- Two of these stand inside a circuit breaker's housing. One carries the oil damper that ends the opening stroke, the other a polyurethane stop.
- Datum: the axis of the device's upright M12 stud.
- Behind: the housing's rear panel, a flat face 40.9 mm from the axis.
- Beside: an upright rib, a flat face 18 mm from the axis, which reaches 23 mm forward of it. The rib is on the left of one device and on the right of the other.
- The stud is 45 mm long. The device is set for height between two nuts, 18 mm across flats and 10.8 mm high. Its body sits 15 mm above the shelf.
- Worst load: a blow of 8,000 N, straight down the stud.
- Indoors, with some condensation.
- 1,200 a year.

A flat plate in the corner between panel and rib does this job, welded along both edges. It is laser-cut from 12 mm S235 and coated with the housing.

- **Thickness:** suppose the rib's edge alone held the blow. The moment is 8,000 N x 18 mm = 144 Nm on a section 58.9 x 12 mm, which gives 102 MPa. An 8 mm plate would reach 229 MPa, about the steel's yield.
- **Outline:** 30 mm wide in front and 54 mm at the panel, so it widens toward that second weld. About 18 mm of plate remains from the axis to each free edge, enough to seat the nut all round.
- **Stud:** 15 mm of lift, 12 mm of plate and a 10.8 mm nut use 37.8 of the 45 mm, so height can still be adjusted. The hole is 13 mm.
- **Both hands:** the plate is flat and plain on both faces, so the same piece turned over serves the other side.

CAD program (build123d, mm):

```python
"""Shelf."""

import math
from build123d import *

def polar(centre, radius, angle):
    return (centre[0] + radius * math.cos(math.radians(angle)), centre[1] + radius * math.sin(math.radians(angle)))


def heading(a, b):
    return math.degrees(math.atan2(b[1] - a[1], b[0] - a[0]))


ZERO = (0, 0)
PANEL = 3
PANEL_X = 38
WALL_X = PANEL_X - PANEL
MAIN = (-85, 468)
SWING = 17
CRANK_R = 85.5
CRANK_ARM, CAM_ARM, LATCH_ARM = (CRANK_R, -SWING / 2), (240, -86.5), (140, -125)
STOP_ARM = (80, -SWING / 2)
CRANK_PIN, CAM_ROLLER, LATCH_ROLLER, STOP_AT = (polar(MAIN, *arm) for arm in (CRANK_ARM, CAM_ARM, LATCH_ARM, STOP_ARM))
SHELF = 12
SHELF_HALF = 18


def deflection(a, b, c):
    return (heading(b, c) - heading(a, b) + 180) % 360 - 180


def outline(corners, plane=Plane.XY):
    """A closed outline through corners (u, v) or (u, v, radius)."""
    ends = []
    for a, b, c in zip([corners[-1], *corners], corners, [*corners[1:], corners[0]]):
        radius, turn = (b[2] if len(b) > 2 else 0), deflection(a, b, c)
        back = radius * math.tan(math.radians(abs(turn) / 2))
        ends.append((polar(b, back, heading(b, a)), polar(b, back, heading(b, c)), -math.copysign(radius, turn)))
    with BuildSketch(plane) as sketch:
        with BuildLine():
            for (start, end, radius), following in zip(ends, [*ends[1:], ends[0]]):
                if radius:
                    RadiusArc(start, end, radius)
                if math.dist(end, following[0]) > 1e-6:
                    Line(end, following[0])
        make_face()
    return sketch.sketch


def circles(d, places=(ZERO,), plane=Plane.XY):
    with BuildSketch(plane) as sketch:
        with Locations(*places):
            Circle(d / 2)
    return sketch.sketch


def cut(sketch, depth=None):
    """Cuts right through, or to a depth along the sketch's normal."""
    extrude(sketch, amount=depth or 2000, both=depth is None, mode=Mode.SUBTRACT)


def drill(d, places=(ZERO,), plane=Plane.XY, depth=None):
    cut(circles(d, places, plane), depth)


back = WALL_X - STOP_AT[0]
with BuildPart() as part:
    extrude(outline([(-SHELF_HALF, SHELF_HALF), (-SHELF_HALF, -12, 8), (back, -36), (back, SHELF_HALF)]), SHELF / 2, both=True)
    drill(13)

result = part.part
```
